- Carries one end of a hot vacuum chamber on an oven's base. The same piece should serve front and rear.
- Datum: the deck's upper face, under the chamber's axis, in mm.
- Chamber: two ears with M5 threads, 92 to each side, 70.8 up. At the rear, bronze bushes 7 across sit on the bolts.
- Deck: M5 screws from below, 180 to each side, 13 out from the support's upright face.
- Insulation jacket: its floor rests 29 up, held by M4 screws from above, 162 to each side, 13 inward.
- Two stays run between the supports; their tabs, 2.28 thick and 10 high, enter the rear one 108.1 to each side, 14 up.
- Chamber and samples weigh about 62 kg: 150 N an ear.
- The chamber reaches 200 °C and over, the deck about 50 °C. Hot, each ear moves 0.4 outward, and the rear ears slide 1.3 to the rear, their bushes running in the support.
- 1,200 a year.

The support has to carry weight but little heat, so it is a low beam with two narrow legs, all in 1.52 mm 304. A leg tapers from 48 mm at its root to 28 mm at the bolt. Over the 47 mm between them it passes about 16 W/m K x 58 mm² x 150 K/47 mm = 3 W. Mild steel would pass three times as much.

The beam is an angle, 24 mm high with a 22 mm foot, and 388 mm long. It takes the load from the legs out to the screws near the base's side walls, so the thin deck isn't bent in its middle. There it sees 150 N x 88 mm ÷ 226 mm³ = 58 MPa.

The bolt holes are slots, 8.4 x 7.2 mm. They leave a 7 mm bush 0.7 mm to each side for the ears' growth, but little play in height.

Two tabs, folded the other way from the foot, hold the jacket's floor. Foot and tabs have holes for pressed-in nuts, as their screws come from the far side. One laser-cut, folded piece does it all.

CAD program (CadQuery, mm):

```python
"""Support. A low beam across the deck with two narrow legs, which pass little heat; its foot points to +z, and two tabs for the jacket to -z.
The origin is on the chamber's axis, 216.8 over the deck's upper face; y runs up, and z = 0 is the upright's face toward the chamber."""

import math

import cadquery as cq

SIDES = (-1, 1)
THIN, SHEET, STOUT = 0.76, 1.21, 1.52  # 22, 18 and 16 gauge; the inner bend radius is one thickness
CLINCH = {3: (4.2, 6.3, 1.5), 4: (5.4, 7.9, 2), 5: (6.4, 8.7, 2), 6: (8.7, 11, 4)}  # hole, body, high
FOOT_H = 15
BASE_H = 152
BASE_Z = FOOT_H + SHEET
DECK_Z = BASE_Z + BASE_H
AXIS_Z = 385
EAR_Y = 92
EAR_DROP = 146
EAR_W = 24
SUPPORT_W, SUPPORT_TOP, SUPPORT_BEAM, SUPPORT_FOOT = 388, 135, 24, 22
SUPPORT_SCREW_Y, SUPPORT_SCREW_OUT, SUPPORT_TAB = 180, 13, 30
STAY_T = 2.28
STAY_Y = 107
STAY_TAB = (10, 8)
SLIDE_BUSH = (5.2, 7, 6)
EAR_SLOT = (8.4, 7.2)
JACKET = 374
JACKET_OUT = JACKET + 2 * THIN
FLOOR_SCREW_Y = 162


def folded(x, width, points, inner, outer, t):
    """A bent sheet centred on x, with its section in YZ and its bend between the corners inner and outer."""
    return (
        cq.Workplane("YZ", origin=(x - width / 2, 0, 0))
        .polyline(points).close().extrude(width)
        .edges(cq.selectors.NearestToPointSelector((x, *inner))).fillet(t)
        .edges("|X").edges(cq.selectors.NearestToPointSelector((x, *outer))).fillet(2 * t)
    )


EARS = [(s * EAR_Y, -EAR_DROP) for s in SIDES]
STAY_TAB_Z = DECK_Z + SUPPORT_BEAM - STAY_TAB[0]

low, floor = DECK_Z - AXIS_Z, -JACKET_OUT / 2
edge = low + SUPPORT_BEAM

# Beam with its foot
part = folded(
    0, SUPPORT_W,
    [(low, SUPPORT_FOOT), (low, 0), (edge, 0), (edge, STOUT), (low + STOUT, STOUT), (low + STOUT, SUPPORT_FOOT)],
    (low + STOUT, STOUT), (low, 0), STOUT,
)

# Tabs for the jacket
for s in SIDES:
    part = part.union(folded(
        s * FLOOR_SCREW_Y, SUPPORT_TAB,
        [(edge, 0), (floor - STOUT, 0), (floor - STOUT, -SUPPORT_FOOT),
         (floor, -SUPPORT_FOOT), (floor, STOUT), (edge, STOUT)],
        (floor - STOUT, 0), (floor, STOUT), STOUT,
    ))

# Legs
leg_h = -SUPPORT_TOP - edge
leg_top = EAR_W - leg_h / math.tan(math.radians(78))
leg = (
    cq.Workplane("XY")
    .polyline([(-EAR_W, edge), (EAR_W, edge), (leg_top, -SUPPORT_TOP), (-leg_top, -SUPPORT_TOP)])
    .close().extrude(STOUT)
    .edges("|Z").edges(">Y").fillet(4)
)
for u, _ in EARS:
    part = part.union(leg.translate((u, 0, 0)))

# Slots for the ears and the stay tabs
ear_slots = (
    cq.Workplane("XY", origin=(0, (EAR_SLOT[1] - SLIDE_BUSH[1]) / 2, 0))
    .pushPoints(EARS).slot2D(*EAR_SLOT).extrude(STOUT)
)
stay_slots = (
    cq.Workplane("XY", origin=(0, STAY_TAB_Z - AXIS_Z, 0))
    .rarray(2 * STAY_Y + STAY_T, 1, 2, 1)
    .rect(STAY_T + 1.5, STAY_TAB[0] + 0.6).extrude(STOUT)
)
part = part.cut(ear_slots).cut(stay_slots)

# Screw holes in the foot and the tabs
foot_holes = (
    cq.Workplane("XZ", origin=(0, low + STOUT, 0))
    .pushPoints([(s * SUPPORT_SCREW_Y, SUPPORT_SCREW_OUT) for s in SIDES])
    .circle(CLINCH[5][0] / 2).extrude(STOUT)
)
tab_holes = (
    cq.Workplane("XZ", origin=(0, floor, 0))
    .pushPoints([(s * FLOOR_SCREW_Y, -SUPPORT_SCREW_OUT) for s in SIDES])
    .circle(CLINCH[4][0] / 2).extrude(STOUT)
)
result = part.cut(foot_holes).cut(tab_holes)
```
